This spring carries a relay's moving contact between two fixed ones and conducts 10 A to it. It starts at the top edge of an upright terminal 8.5 mm wide, with room for a lap down to 2.2 mm below that edge; this room is 7.5 mm wide from 0.5 mm below the edge, and open to the sides above that. From the edge, the contact's 2 mm shank (1.9 mm until it is riveted) sits 12.7 mm up, and a card with a 0.8 mm nose pushes 7.9 mm up; the cover's ceiling is at 17.1 mm. At rest the contact stands 0.16 mm toward the normally closed side and should press there with about 0.2 N; the card then moves it across a 0.4 mm gap and a little further, and has no more than about 1.1 N to give. Expect 10 million cycles at -40 to +70 °C, and a need of 2,000,000 a year.

The blade must be soft to bend yet large in section, so it is wide and thin: 8.2 x 0.12 mm phosphor bronze, stamped and bent. Beside the contact's hole, (8.2 - 2) x 0.12 = 0.74 mm² remain for 10 A. That is 13 A/mm², so its heating has to be measured.

Over 12.7 mm its stiffness is about 0.19 N/mm. A kink 3.8 mm above the root is formed 6.5° further than it sits, which is 1.0 mm at the contact and gives 0.19 N.

The root sees 0.19 x 12.7 = 2.4 N mm at rest, or about 125 MPa. With the card pushing 1.1 N and some 0.23 N at the far contact, it sees about 290 MPa. The stress at the root never changes sign, which helps its life.

The card's nose has a 1.0 mm hole, so it can tilt without jamming. The lap is 7.2 mm wide and 2 mm deep.

CAD program (CadQuery, mm):

```python
"""Moving blade, drawn as it sits at rest, not as it is formed.

y points up and z toward the normally closed side; y = 0 is the kink, 3.8 mm above the terminal's top edge.
The heights below count from the rim of the relay's cover, where that edge is at ROOT_Z.
"""

import cadquery as cq

DIP_Z = 6.3
CARD_Z = 14.7
CARD_PLAY = 0.1
NOSE_D = 0.8
CORNER_R = 0.3
CONTACT_Z = 19.5
BLADE_W, BLADE_T, BLADE_R, BLADE_LEAN, BLADE_CLIP, ROOT_Z, BLADE_TOP = 8.2, 0.12, 2, 1, (2.8, 2), 6.8, 23.5
LAP_W, LAP = 7.2, 2  # the blade's lap on the terminal
KINK_Z = 10.6
SHANK_D = 2
BLADE_HOLES = [(CONTACT_Z - KINK_Z, SHANK_D), (CARD_Z - KINK_Z, NOSE_D + 2 * CARD_PLAY)]


def both_sides(half):
    """An outline from its right half, listed from the bottom up. A corner is (x, y)."""
    return half + [(-x, y) for x, y in reversed(half)]


FLAT_LEG = [(LAP_W / 2, ROOT_Z - LAP - KINK_Z), (LAP_W / 2, DIP_Z - KINK_Z), (BLADE_W / 2, ROOT_Z - KINK_Z), (BLADE_W / 2, 0)]
BENT_LEG = [(BLADE_W / 2, 0), (BLADE_W / 2, BLADE_TOP - KINK_Z - BLADE_CLIP[1]), (BLADE_W / 2 - BLADE_CLIP[0], BLADE_TOP - KINK_Z)]

flat_leg = (
    cq.Workplane("XY")
    .polyline(both_sides(FLAT_LEG)).close()
    .extrude(BLADE_T)
    .edges("|Z and (not >Y)").fillet(CORNER_R)
)

bend_z = BLADE_R + BLADE_T
bend = (
    cq.Workplane("XZ")
    .rect(BLADE_W, BLADE_T, centered=(True, False))
    .revolve(BLADE_LEAN, (0, bend_z), (1, bend_z))
)

# The leg is drawn flat, then folded up at y = 0.
bent_leg = (
    cq.Workplane("XY")
    .polyline(both_sides(BENT_LEG)).close()
    .extrude(BLADE_T)
    .edges("|Z and (not <Y)").fillet(CORNER_R)
)
for y, d in BLADE_HOLES:  # for the contact and the card's nose
    bent_leg = bent_leg.cut(cq.Workplane("XY").center(0, y).circle(d / 2).extrude(BLADE_T))
bent_leg = bent_leg.rotate((0, 0, bend_z), (1, 0, bend_z), BLADE_LEAN)

result = flat_leg.union(bend).union(bent_leg)
```
